This plate carries a round indoor robot of 682 N; 1,000 a year. Datum: the robot's axis, x forward, y left. Its top is 95 mm above the floor, inside skirts of 484 mm clear diameter.

It takes:
- castor stems M10 at (±152, ±92)
- fixed front wheel, M5 at (200, ±19)
- tyres 165 × 45, centred at y ±185, with axle clamps 48 long reaching in to y ±118, and motor leads of 6 mm that rise at (0, ±93)
- guide rods with 8.96 × 6 mm spigots at (±45, ±135); one rod of each pair must locate, the other must float
- M6 posts at (-190, ±90), (102, 0), (150, ±150), (-165, ±145)
- side brackets, M5 at (-27 and -3, ±224)
- battery straps, M5 at (77 and -103, ±92)
- charge bracket, M5 at (-219, ±40); the charging block starts at x -230
- rocker switch 30 × 22 from below at (-140, -160), M4 screws 44 apart
- hoses of 13 mm at (-154, 121) and 25 mm at (-127, 152)

Worst case, the castors carry everything.

Nearly everything here is a hole in one flat face, so I laser-cut S235 plate, then drill, ream, tap and powder-coat it. The rod seats and threads are plugged before coating: even 0.06 mm of powder a side would close a 9 mm seat to 8.88 mm, and the 8.96 mm spigot would not enter. A diameter of 480 mm stays inside the skirts.

The thickness is 8 mm. That gives M5 threads 1.6 diameters of grip without nuts, and it takes the 6 mm spigots with 2 mm to spare, so a screw and washer from below can pull each rod onto its shoulder. The front rod seats are reamed to 9 mm. The rear ones are 9.3 mm, so the carrier sets the rod spacing and nothing binds.

The wheel wells are 175 × 55 mm, 5 mm clear of the tyre all round, with an inward bay for clamp and motor lead. They leave a 170 mm neck in the middle. With all 682 N at the centre between castors 304 mm apart, the moment is 52 N m and the neck sees 29 MPa. The back is cut off at x = -229 to clear the charging block.

CAD program (build123d, mm):

```python
"""Base plate."""

from build123d import *

BODY_TOP = 1092
NOSE_SCREW_Z = 164
SEAM_COVER_W = 30
TAB_Y = 242.5
TAB_X = -SEAM_COVER_W / 2
FRONT_TABS, REAR_TABS = (110, 279), (157, 253)
BLOCK_X = 230
BLOCK_SCREWS = (114.5, 157)
TAIL_SCREW = (57, 155)
SHEET = 2
CLINCH = {3: (4.2, 6.3, 1.5), 4: (5.4, 7.9, 2), 5: (6.4, 8.7, 2), 6: (8.7, 11, 4)}  # self-clinching nuts by thread: hole, body, height
PLATE_R, PLATE_LOW, PLATE_TOP = 240, 87, 95
TRAY_R, TRAY_TOP = 236, 186
DECK_LOW, DECK_TOP = 302, 305
DECK_POSTS = ((-190, 90), (-190, -90), (102, 0))  # the battery slides in between the first two, up to the third
TRAY_POSTS = ((150, 150), (150, -150), (-165, 145), (-165, -145))
DECK_POST_D = 20
BRACKET_SCREW_Y = 224
BRACKET_SCREW_PITCH = 24
WHEEL_D, WHEEL_W, TRACK = 165, 45, 370  # 6.5 inch hub motor
ROD_X = 45
ROD_Y = 135
ROD_SEAT = 9
ROD_FLOAT = 9.3
NOSE_L = 48
CASTOR_AT = (152, 92)
LEAD_WHEEL_X = 200
LEAD_WHEEL_SCREWS = 38
MASTER_SWITCH = (-140, -160)
MASTER_BODY = (30, 22, 17)
MASTER_SCREWS = 44
BATTERY_SIZE = (210, 150, 80)
BATTERY_X = DECK_POSTS[2][0] - DECK_POST_D / 2 - BATTERY_SIZE[0] / 2
STRAP_OFFSET = 90
STRAP_SCREW_Y = 92
CHARGE_FOOT = (-219, 40)
DRIVER_AT, DRIVER_SCREWS = (-15, -66), (140, 70)
COMPUTER_AT, COMPUTER_SCREWS = (-15, 66), (140, 70)
CONVERTER_AT, REGULATOR_AT, CONVERTER_SCREWS = (20, -85), (10, 92), 86
FRAME_Y = 172
FRAME_FOOT_Y, FRAME_FOOT_X = 187, (-72, -42, 42, 72)
PAN_X = 180
PAN_Y = FRAME_Y - SHEET
PAN_SCREW_DROP = 16
PAN_SCREW_X = 70
FLOOR_PAN, SHELF_PAN, TOP_PAN = 420, 812, BODY_TOP
SHELL_SCREW_Y = 75
BULKHEAD_SCREWS = (510, 710)
BULKHEAD_SCREW_X = 60
HEAD_COMPUTER_AT = (75, 0)
HEAD_COMPUTER_SCREWS = 140
TANK_X = (-148, 20)
HOSE_WAY = 15
RELIEF_WAY = 32
SPILL_AT = (-154, 121)
CLAMP_Y = -32
CLAMP_SCREW_Z = 731
RELIEF_DROP = (-127, 152)
BLOWER_AT = (112, -29)
BLOWER_FOOT_X = 166
BLOWER_FOOT_SCREWS = 30
X, Y, Z = Vector(1, 0, 0), Vector(0, 1, 0), Vector(0, 0, 1)
SIDES = (1, -1)


def rod(start, way, d, length):
    return Solid.make_cylinder(d / 2, length, Plane(start, z_dir=way))


def grown(size, by):
    return size[0] + 2 * by, size[1] + 2 * by


def corners(at, pitch):
    return [(at[0] + a * pitch[0] / 2, at[1] + b * pitch[1] / 2) for a in SIDES for b in SIDES]


def bores(d, places):
    """Holes through the plate whose sketch is being drawn."""
    with BuildSketch() as holes:
        with Locations(*places):
            Circle(d / 2)
    return holes.sketch


RODS = corners((0, 0), (2 * ROD_X, 2 * ROD_Y))
CASTORS = corners((0, 0), (2 * CASTOR_AT[0], 2 * CASTOR_AT[1]))
BRACKET_SCREWS = corners((TAB_X, 0), (BRACKET_SCREW_PITCH, 2 * BRACKET_SCREW_Y))
STRAP_SCREWS = corners((BATTERY_X, 0), (2 * STRAP_OFFSET, 2 * STRAP_SCREW_Y))
CHARGE_SCREWS = [(CHARGE_FOOT[0], side * CHARGE_FOOT[1]) for side in SIDES]
MASTER_EARS = [(MASTER_SWITCH[0] + side * MASTER_SCREWS / 2, MASTER_SWITCH[1]) for side in SIDES]
FRONT_RODS, REAR_RODS = RODS[:2], RODS[2:]
FORK_SCREWS = [(LEAD_WHEEL_X, side * LEAD_WHEEL_SCREWS / 2) for side in SIDES]
UNIT_SCREWS = corners(DRIVER_AT, DRIVER_SCREWS) + corners(COMPUTER_AT, COMPUTER_SCREWS)
FOOT_SCREWS = [(x, side * FRAME_FOOT_Y) for side in SIDES for x in FRAME_FOOT_X]
CONVERTER_EARS = [(x + side * CONVERTER_SCREWS / 2, y) for x, y in (CONVERTER_AT, REGULATOR_AT) for side in SIDES]
HEAD_EARS = [(HEAD_COMPUTER_AT[0], side * HEAD_COMPUTER_SCREWS / 2) for side in SIDES]
BLOWER_FEET = [(BLOWER_FOOT_X, BLOWER_AT[1] + side * BLOWER_FOOT_SCREWS / 2) for side in SIDES]
CLAMP_HOLES = [(CLAMP_Y + side * 7, CLAMP_SCREW_Z) for side in SIDES]
HOSE_WAYS = ((HOSE_WAY, [SPILL_AT]), (RELIEF_WAY, [RELIEF_DROP]))  # down through the base
BRACKET_H = DECK_LOW - PLATE_TOP


def pan_threads(top):
    z = top - PAN_SCREW_DROP
    return [((a * PAN_X, b * SHELL_SCREW_Y, z), X * -a, 4, SHEET) for a in SIDES for b in SIDES] + [((a * PAN_SCREW_X, b * PAN_Y, z), Y * -b, 5, SHEET) for a in SIDES for b in SIDES]


def down_threads(places, z, d, depth=SHEET):
    return [((x, y, z), -Z, d, depth) for x, y in places]


TAPPED = {"base plate": down_threads(STRAP_SCREWS + CHARGE_SCREWS + FORK_SCREWS, PLATE_TOP, 5, PLATE_TOP - PLATE_LOW) + down_threads(MASTER_EARS, PLATE_TOP, 4, PLATE_TOP - PLATE_LOW)}
CLINCHED = {
    "electronics tray": down_threads(UNIT_SCREWS, TRAY_TOP, 4) + [((TRAY_R, 0, NOSE_SCREW_Z), -X, 3, SHEET)],
    "deck": down_threads(FOOT_SCREWS, DECK_TOP, 6, DECK_TOP - DECK_LOW) + down_threads(CONVERTER_EARS, DECK_TOP, 4, DECK_TOP - DECK_LOW),
    "side bracket": [((0, 0, z - PLATE_TOP), -Y, 4, SHEET) for z in FRONT_TABS + REAR_TABS]
    + [((side * BRACKET_SCREW_PITCH / 2, BRACKET_SCREW_Y - TAB_Y, z), way, 5, SHEET) for side in SIDES for z, way in ((0, Z), (BRACKET_H, -Z))],
    "charge bracket": [((-BLOCK_X, y, z), X, 3, SHEET) for y, z in [*[(0, z) for z in BLOCK_SCREWS], *[(side * TAIL_SCREW[0], TAIL_SCREW[1]) for side in SIDES]]],
    "floor pan": pan_threads(FLOOR_PAN),
    "shelf pan": pan_threads(SHELF_PAN) + down_threads(BLOWER_FEET, SHELF_PAN, 4),
    "top pan": pan_threads(TOP_PAN) + [((*at, TOP_PAN - SHEET), Z, 4, SHEET) for at in HEAD_EARS],
    "bulkhead": [((BULKHEAD_SCREW_X, side * PAN_Y, z), Y * -side, 5, SHEET) for side in SIDES for z in BULKHEAD_SCREWS],
    "tank clamp": [((TANK_X[1], y, z), -X, 4, SHEET) for y, z in CLAMP_HOLES],
}


def threads(name):
    return [rod(*hole) for hole in TAPPED.get(name, [])] + [rod(at, way, CLINCH[d][0], depth) for at, way, d, depth in CLINCHED.get(name, [])]


with BuildPart() as plate:
    with BuildSketch(Plane.XY.offset(PLATE_LOW)):
        Circle(PLATE_R)
        with Locations((-BLOCK_X + 1, 0)):  # clears the charging block
            Rectangle(30, 200, align=(Align.MAX, Align.CENTER), mode=Mode.SUBTRACT)
        for side in SIDES:  # wheel wells, with room for the axle clamp and its lead
            with Locations((0, side * TRACK / 2)):
                RectangleRounded(WHEEL_D + 10, WHEEL_W + 10, 8, mode=Mode.SUBTRACT)
            with Locations((0, side * (ROD_Y - 5))):
                RectangleRounded(NOSE_L + 8, 90, 8, mode=Mode.SUBTRACT)
        with Locations(MASTER_SWITCH):
            RectangleRounded(*grown(MASTER_BODY, 0.5), 1, mode=Mode.SUBTRACT)
        for d, places in ((10.5, CASTORS), (ROD_SEAT, FRONT_RODS), (ROD_FLOAT, REAR_RODS), (6.6, DECK_POSTS + TRAY_POSTS), (5.5, BRACKET_SCREWS), *HOSE_WAYS):
            add(bores(d, places), mode=Mode.SUBTRACT)
    extrude(amount=PLATE_TOP - PLATE_LOW)
    add(threads("base plate"), mode=Mode.SUBTRACT)

result = plate.part
```
